Design a corner post for the end of a child's bed, 6,000 a year, standing on a dry indoor floor; heights are from the floor and widths from the edge where the cross rails butt, on the right as seen from the bed. That edge meets three 65 mm high rails centred at 54.5, 619.5 and 849.5 mm, each with two 8 x 35 mm dowels 30 mm apart and half in the post, and a 6 mm panel from 80.5 to 593.5 mm that laps 6.5 mm in. The inner face takes a 22 x 108 mm side rail centred 51 mm across and 609 mm up, with two M6 x 80 bolts 64 mm apart and two 10 mm dowels 30 mm apart standing out 14 mm, which may bring 1335 N; a 54 mm wide cap rests at 882 mm on an 8 mm dowel, 32.5 mm across and 24 mm deep.

The side rail's dowels bring the sleeper's weight into the post. Their bores are 15 mm deep, and a 32 mm post keeps 17 mm of wood behind them. With 1335 N on the two, bearing is 1335 / (2 × 10 × 14) = 4.8 MPa, which pine should carry.

The post is planed pine, 32 x 65 x 882 mm, painted white. At 65 mm wide it leaves 9 mm of wood between the dowel bores and the outer edge. The 7 mm bolt holes go straight through, so the heads bear on the outer face.

The panel's groove is routed 6.5 mm wide and 7 mm deep. Its round ends lie beyond the panel's square corners, so nobody has to chisel them out, and it stops short of the cross rails' dowel bores. Those bores are 18.5 mm deep, 1 mm more than half a dowel, which leaves room for glue. The long edges are eased to 1.5 mm for hands.

The part in CadQuery (millimetres):

```python
"""Right post. The origin is at the middle of its foot; the brief's widths run from the edge at y = 32.5 toward -y."""

import cadquery as cq

BED_W = 1054
MEMBER_W = 65  # posts, stiles and cross rails
POST_T, POST_H = 32, 882
EASE = 1.5  # radius on the edges that a hand meets
BOTTOM_Z, MIDDLE_Z, TOP_Z = 54.5, 619.5, POST_H - MEMBER_W / 2  # centre lines of the cross rails
PANEL_T = 6
SHEET_FIT = 0.5
GROOVE_W, GROOVE_D, PANEL_LAP = PANEL_T + SHEET_FIT, 7, 6.5
GLUE_ROOM = 1  # under a tenon, upright or dowel
MATTRESS_W = 990
WELL_W = MATTRESS_W + 14
RAIL_T = 22
RAIL_Y = (WELL_W + RAIL_T) / 2
UPPER_RAIL_Z = 609
BOLT_PITCH = 64
DOWEL_D, DOWEL_L, DOWEL_PITCH = 8, 35, 30
DOWEL_SHORT = 11  # a dowel's length in the face of a board
RAIL_DOWEL_D = 10
RAIL_DOWEL_IN = 14
BOLT_HOLE = 7


def row(count, pitch):
    return [(k - (count - 1) / 2) * pitch for k in range(count)]


DOWEL_ZS, BOLT_ZS = row(2, DOWEL_PITCH), row(2, BOLT_PITCH)
POST_Y = (BED_W - MEMBER_W) / 2
HALF_BORE = DOWEL_L / 2 + GLUE_ROOM
END_BORE = DOWEL_L - DOWEL_SHORT + GLUE_ROOM

cross_zs = (BOTTOM_Z, MIDDLE_Z, TOP_Z)
bolt_y = POST_Y - RAIL_Y
groove_l = MIDDLE_Z - BOTTOM_Z - MEMBER_W + 2 * PANEL_LAP + GROOVE_W

# The cross rails meet the post on the side +y, the side rail on +x.
post = (
    cq.Workplane("XY")
    .box(POST_T, MEMBER_W, POST_H, centered=(True, True, False))
    .edges("|Z")
    .fillet(EASE)
)

# panel groove
post = (
    post.faces(">Y")
    .workplane(origin=(0, 0, (BOTTOM_Z + MIDDLE_Z) / 2))
    .slot2D(groove_l, GROOVE_W, 90)
    .cutBlind(-GROOVE_D)
)

# cross rails' dowels
post = (
    post.faces(">Y")
    .workplane(origin=(0, 0, 0))
    .pushPoints([(0, z + dz) for z in cross_zs for dz in DOWEL_ZS])
    .hole(DOWEL_D, HALF_BORE)
)

# side rail's bolts
post = (
    post.faces(">X")
    .workplane(origin=(0, bolt_y, UPPER_RAIL_Z))
    .pushPoints([(0, dz) for dz in BOLT_ZS])
    .hole(BOLT_HOLE)
)

# side rail's dowels
post = (
    post.faces(">X")
    .workplane(origin=(0, bolt_y, UPPER_RAIL_Z))
    .pushPoints([(0, dz) for dz in DOWEL_ZS])
    .hole(RAIL_DOWEL_D, RAIL_DOWEL_IN + GLUE_ROOM)
)

# cap's dowel
result = post.faces(">Z").workplane(origin=(0, 0, 0)).hole(DOWEL_D, END_BORE)
```
